- Job: cover the hand hole over a robot's first gear stage, through which a fitter reaches a grease plug and the cable tie.
- Measure from the centre of the hole, on its machined rim; x forward, y across.
- Hole: x ±45.5, y ±52, corners of 10 mm radius.
- Threads: M6, 11 deep, at x 25.5, y ±62 and at x −55.5, y ±46.
- Flat rim: back to x −66, forward to a 5 mm step at x 62, and y ±73.
- Somebody will stand on it: 800 N, spread over 100 mm each way.
- Spatter and dust fall on it from above.
- One per robot, 300 robots a year.

With the threads and rim given, what is left to choose is the sheet and how far it laps.

Counted as a strip across the shorter span of 91 mm, the boot's 0.08 N/mm² gives 0.08 × 91² / 8 = 83 N mm per mm of width, or 124 MPa in 2 mm steel. That is close to the lowest yield of DC01, about 140 MPa, but the strip ignores the other two edges, which also bear. So 2 mm holds, flat and without ribs.

The plate is 123 × 140 mm. It laps the hole by 18 mm at the back and sides and by 14 mm in front, where the step limits it. Each screw keeps 8 mm or more from its centre to the edge. A laser cuts outline and 6.6 mm holes in one go; deburring and paint follow.

CAD program (build123d, mm):

```python
"""Turret lid. x and y count from the axis on which the turret turns; the hole's centre lies at x -101.5, y -26. The underside is z = 0."""

import math
from typing import NamedTuple
from build123d import *

UP = (0, 0, 1)
PITCH = {3: 0.5, 4: 0.7, 5: 0.8, 6: 1, 8: 1.25, 10: 1.5, 12: 1.75, 14: 2, 16: 2, 20: 2.5}  # ISO 261 coarse
CLEAR = {3: 3.4, 4: 4.5, 5: 5.5, 6: 6.6, 8: 9, 10: 11, 12: 13.5, 14: 15.5, 16: 18}  # ISO 273 medium, except M16, which has 17.5 there


class Holes(NamedTuple):
    """Like holes. Kinds: through, blind, flat (a counterbore or spot face), ream, pin (blind, reamed in a jig), tap, tap through."""

    spots: list
    out: tuple
    d: float
    depth: float
    kind: str = "through"

    def seats(self, grip=0.0):
        return [Plane(Vector(p) + Vector(self.out) * grip, z_dir=self.out).location for p in self.spots]

    def above(self, height, d, depth, kind="through"):
        return Holes([tuple(s.position) for s in self.seats(height)], self.out, d, depth, kind)

    def clearance(self, grip):
        return self.above(grip, CLEAR[self.d], grip)

    def from_behind(self):
        return self.above(-self.depth, self.d, self.depth, self.kind)._replace(out=tuple(-v for v in self.out))

    def placed(self, place):
        planes = [Plane(place * seat) for seat in self.seats()]
        return self._replace(spots=[tuple(plane.origin) for plane in planes], out=tuple(planes[0].z_dir))

    def drilled(self):
        return self.depth + {"tap": 3 * PITCH.get(self.d, 0), "ream": 2}.get(self.kind, 0)

    def threads(self):
        return [{"male": False, "d": self.d, "pitch": PITCH[self.d], "from": list(a.position), "to": list(b.position)} for a, b in zip(self.seats(), self.seats(-self.depth))]


def polar(r, degrees, centre=(0, 0)):
    return (centre[0] + r * math.cos(math.radians(degrees)), centre[1] + r * math.sin(math.radians(degrees)))


def on_z(z, spots):
    return [(x, y, z) for x, y in spots]


def rounded(corners):
    """An outline is a list of rounds (x, y, radius), anticlockwise, joined by their tangents; a hollow one has a
    negative radius. This gives the rounds of a polygon with the corners (x, y, radius)."""
    rounds = []
    for k, (x, y, r) in enumerate(corners):
        a, b = ((Vector(p[0] - x, p[1] - y)).normalized() for p in (corners[k - 1], corners[(k + 1) % len(corners)]))
        centre = Vector(x, y) + (a + b).normalized() * (r / math.sin(math.acos(a.dot(b)) / 2))
        rounds.append((centre.X, centre.Y, math.copysign(r, b.cross(a).Z)))
    return rounds


def oblong(u0, u1, v0, v1, r):
    return rounded([(u0, v0, r), (u1, v0, r), (u1, v1, r), (u0, v1, r)])


def tangents(rounds):
    """The straight from each round to the next."""
    lines = []
    for (x, y, r), (u, v, s) in zip(rounds, rounds[1:] + rounds[:1]):
        way = math.degrees(math.atan2(v - y, u - x) - math.acos((r - s) / math.hypot(u - x, v - y)))
        lines.append((polar(r, way, (x, y)), polar(s, way, (u, v))))
    return lines


SHEET = 2
LID_SEAT = 362
LID = oblong(-165, -42, -96, 44, 6)
LID_TAPS = Holes(on_z(LID_SEAT, [(-76, -88), (-76, 36), (-157, -72), (-157, 20)]), UP, 6, 11, "tap")


def outline(rounds):
    lines = tangents(rounds)
    with BuildSketch() as sketch:
        with BuildLine():
            for k, (a, b) in enumerate(lines):
                Line(a, b)
                TangentArc(b, lines[(k + 1) % len(lines)][0], tangent=Vector(b) - Vector(a))
        make_face()
    return sketch.sketch


def plate(rounds, thickness, *holes):
    """A flat piece on XY; holes are (diameter, spots)."""
    with BuildPart() as part:
        with BuildSketch():
            add(outline(rounds))
            for d, spots in holes:
                with Locations(*spots):
                    Circle(d / 2, mode=Mode.SUBTRACT)
        extrude(amount=thickness)
    return part.part


def passing(taps):
    """Clearance holes over a pattern of taps, seen along them."""
    return CLEAR[taps.d], [tuple(v for v, o in zip(spot, taps.out) if not o) for spot in taps.spots]


result = plate(LID, SHEET, passing(LID_TAPS))
```
